An over-centre latch pulls a drone's folding arm tight. This strut passes the lever's force to the moving half; there are four latches on an aircraft and 480 struts a year.

Datum: centre of a 10 mm trunnion that turns in the lever. The trunnion has two flats 8 mm apart, with a 4.1 mm hole through them along the strut.
- At the other end, nominally 52 mm away, the strut turns on a 4 mm hardened pin in a slot 5.4 mm wide.
- The distance must be adjustable by at least 0.75 mm longer, to set the preload and take up wear.
- Behind the trunnion there is room for 9 mm from its centre.

Compression is 2.5 kN when locked, 2.8 kN in a 1 m/s landing and 3.5 kN at 2 m/s, after which nothing may be bent. The trunnion turns on a PTFE film, and its friction adds bending. Rain and dirt reach it.

Adjustment at the trunnion means a thread through its 4.1 mm hole, so M4, with a nut on each flat. The stress area of M4 is 8.8 mm², and 3.5 kN makes 400 MPa there before any bending. That calls for hardened alloy steel: 42CrMo4, quenched and tempered to 32 HRC after threading, then zinc-plated. It yields at about 850 MPa. The trunnion turns only as the latch closes, under 2.5 kN. With a friction of 0.1 on its PTFE film, at a radius of 5 mm, that bends the thread with 1.25 N m, which adds 340 MPa and makes 740 in all. Dry, with a friction of 0.2, it would be 1,080 and the thread would bend, so a trunnion with a worn film must be replaced.

The outline is flat, so I laser-cut it from 5 mm plate, which runs in the 5.4 mm slot. The end is left 5 mm wide so that it can be turned round for the thread, which runs from 8 mm behind the trunnion's centre to 9 mm in front. With a 2 mm lock nut on the rear flat, 2 mm of thread remains there for making the strut longer.

The shank is 3.5 x 5 mm. Pinned at both ends over 52 mm it buckles at about 11 kN by Johnson's formula, as it is too stout for Euler's. The eye has a radius of 4.2 mm and is reamed to 4.1 mm, to leave play for the quench and the zinc.

CAD program (build123d, mm):

```python
"""Latch link."""

from build123d import *

LINK_T = 5
LINK_W = 3.5
LINK_EYE_R = 4.2
LINK_EYE_D = 4.1  # the link is quenched and tempered to 32 HRC, and its eye has play for the quench and the zinc
LINK_LENGTH = 52
LINK_TAIL = 8
LINK_NECK = 11


def link_blank():
    """The link in the flat, from the trunnion's centre; its end is wide enough to be turned round."""
    with BuildSketch() as plan:
        Rectangle(LINK_LENGTH, LINK_W, align=(Align.MIN, Align.CENTER))
        with Locations((LINK_LENGTH, 0)):
            Circle(LINK_EYE_R)
        fillet([v for v in plan.vertices() if abs(abs(v.Y) - LINK_W / 2) < 0.01 and v.X > 1], 3)
        Polygon((-LINK_TAIL - 1, -LINK_T / 2), (LINK_NECK, -LINK_T / 2), (LINK_NECK + 3, -LINK_W / 2), (LINK_NECK + 3, LINK_W / 2), (LINK_NECK, LINK_T / 2), (-LINK_TAIL - 1, LINK_T / 2), align=None)
    return plan.sketch


blank = link_blank()
with BuildPart() as link:
    extrude(blank, amount=LINK_T / 2, both=True)
    with BuildSketch():  # the end is turned down for M4
        Polygon((-LINK_TAIL - 2, 0), (-LINK_TAIL, 0), (-LINK_TAIL, 1.5), (0.5 - LINK_TAIL, 2), (LINK_NECK - 1, 2), (LINK_NECK + 1, 4), (-LINK_TAIL - 2, 4), align=None)
    revolve(axis=Axis.X, mode=Mode.SUBTRACT)
    with Locations((LINK_LENGTH, 0)):
        Cylinder(LINK_EYE_D / 2, LINK_T, mode=Mode.SUBTRACT)

result = link.part
```
